A foam float on each side of an underwater vehicle needs a backbone that ties it to the frame. Two 10 mm frame plates face each other, 195 mm apart. Each has a 4.5 mm hole for an M4 screw on your part's axis. The foam block, 169 mm long, sits between them. Your part is bonded into a slot in its underside, cut to suit, and must not stand out below; the axis lies 5 mm above that underside, where the foam is 34 mm high.

The float lifts with less than 8 N, but someone will grab it on deck: allow 100 N in the middle. Chlorinated water. Two vehicle sides make two a year.

With the axis 5 mm above the foam's underside, a 10 mm square bar lies flush, and its flat sides give the glue three faces. It is sawn from 6061-T6 bar to 195 mm, so it also fills the distance between the two plates.

Each end has an M4 thread, 12 mm deep. An M4x20 screw through the 10 mm plate uses 10 mm of it, and 3 mm of metal remains round the thread.

A 100 N pull in the middle gives 100 x 195 / 4 / 167 = 29 MPa and bends the bar by about 0.3 mm; the float's own lift hardly counts. Nothing is milled. The bar is anodised for the pool.

CAD program (CadQuery, mm):

```python
"""Float bar."""

import cadquery as cq

TAP_DRILL = {3: 2.5, 4: 3.3, 5: 4.2, 6: 5.0, 10: 8.5}
PITCH = {3: 0.5, 4: 0.7, 5: 0.8, 6: 1.0, 10: 1.5}
DRILL_PAST = 3  # pitches drilled beyond a blind thread
STERN_Y = 315
RIB_T = 10
COLLAR_Y = 100
BAR = 10
BAR_TAP = 12
FLOAT_BAR_L = STERN_Y - COLLAR_Y - 2 * RIB_T


def tapped(body, face, size, depth):
    """A blind thread into the middle of the selected face, with its deeper core hole."""
    return (
        body.faces(face)
        .workplane(centerOption="CenterOfBoundBox")
        .cboreHole(TAP_DRILL[size], size, depth, depth + DRILL_PAST * PITCH[size])
    )


def square_bar(side, length, size, depth):
    """A bar along y from 0, tapped at both ends."""
    body = cq.Workplane("XY").box(side, length, side, centered=(True, False, True))
    for end in ("<Y", ">Y"):
        body = tapped(body, end, size, depth)
    return body


result = square_bar(BAR, FLOAT_BAR_L, 4, BAR_TAP)
```
